In a gait trainer, each foot's roller runs on a pair of round steel bars, and this part closes the front end of one such track. The bars are 25 mm across and 80 mm apart between centres; their ends are flush, and each has an M8 thread in its centre, 15 mm deep. In use the roller's guard stops 26 mm short, but with the rod off its crank for service somebody may roll it against this part with about 200 N. Shoes and mops pass close by, so nothing may stand out beyond the bars. The yearly need is 120.

The job is to hold two bar ends at their spacing and stop a loose roller, which a flat plate does. As a simple beam between the screws it sees at most 200 × 80 / 4 = 4 N m. At 24 mm high and 3 mm thick that is about 110 MPa, roughly half the yield stress of 304 stainless. The grade also stands wet cleaning without paint, which the roller's guard would chip.

The outline is 104 x 24 mm with fully rounded ends. Their 12 mm radius lies 0.5 mm inside the bars' own, so no edge stands proud. Two 9 mm holes at 80 mm take M8 screws, with enough play for the bars' positions. Laser cutting makes the outline and both holes in one pass, and nothing is bent.

The model, in FreeCAD:

```python
"""Track end."""

import FreeCAD as App
import Part
from FreeCAD import Vector

REAR = Vector(1, 0, 0)
SIDES = (-1, 1)  # left, right
CLEAR = {3: 3.4, 4: 4.5, 5: 5.5, 6: 6.6, 8: 9.0, 10: 11.0}  # ISO 273, medium

BAR_GAUGE = 80
TRACK_END_T = 3
TRACK_END_H = 24

x0 = -TRACK_END_T
y = BAR_GAUGE / 2
r = TRACK_END_H / 2

profile = Part.Wire([
    Part.LineSegment(Vector(x0, -y, -r), Vector(x0, y, -r)).toShape(),
    Part.Arc(Vector(x0, y, -r), Vector(x0, y + r, 0), Vector(x0, y, r)).toShape(),
    Part.LineSegment(Vector(x0, y, r), Vector(x0, -y, r)).toShape(),
    Part.Arc(Vector(x0, -y, r), Vector(x0, -y - r, 0), Vector(x0, -y, -r)).toShape(),
])
plate = Part.Face(profile).extrude(REAR * TRACK_END_T)

for s in SIDES:
    hole = Part.makeCylinder(CLEAR[8] / 2, TRACK_END_T + 2, Vector(x0 - 1, s * BAR_GAUGE / 2, 0), REAR)
    plate = plate.cut(hole)

result = plate
Part.show(result)
```
